- Closes the underside of a hollow steel pedestal on a wall-hung washfountain and carries the valve row inside it.
- Datum: centre of the pedestal's half-round front. The pedestal's inner face has a radius of 255.5 mm in front of it; straight sides run back to the wall, 121 mm behind it.
- A 3 mm thick wall frame, 511 mm wide, stands on the rear edge and is welded there.
- The valve row's bracket covers x = -125 to 189 mm and y = -59 to 105 mm (y toward the wall). It is held by four M4 studs.
- Load: the valve row, a few kilograms at most.
- Water that leaks inside must come out where people notice it, even if the fixture hangs slightly out of level.
- Wet, cleaned daily. 600 a year.

The floor has to fit inside the pedestal, take welds all round and let leaks out. A flat laser blank of 1.5 mm 304 does this without a bend. Its outline follows the pedestal's inner face with a 0.2 mm gap, close enough to weld.

Three 6 mm weep holes lie on a 230 mm radius, at the left, the front and the right. If the fixture tilts to any of these sides, most of the water finds a hole. They are clear of the valve bracket, whose nearer end stops 41 mm short of the right-hand hole's centre. A backward tilt is not covered: some water would then stay along the wall edge.

The bracket's studs are welded on top, so the blank needs no further holes and leaks leave only at the three chosen places. The light valve row asks for no ribs.

The model, in CadQuery:

```python
"""Pedestal floor."""

import cadquery as cq

T, SEAM = 1.5, 0.2  # thickness; gap of a welded seam
WALL_Y = 121
PEDESTAL_R = 257
WEEP_D = 6
WEEP_R = 230


def pedestal_plan(radius):
    return (
        cq.Workplane("XY")
        .moveTo(-radius, WALL_Y)
        .lineTo(-radius, 0)
        .threePointArc((0, -radius), (radius, 0))
        .lineTo(radius, WALL_Y)
        .close()
    )


floor = (
    pedestal_plan(PEDESTAL_R - T - SEAM)
    .extrude(T)
    .faces(">Z")
    .workplane(origin=(0, 0, 0))
    .polarArray(WEEP_R, 180, 180, 3)
    .hole(WEEP_D)
)

result = floor
```
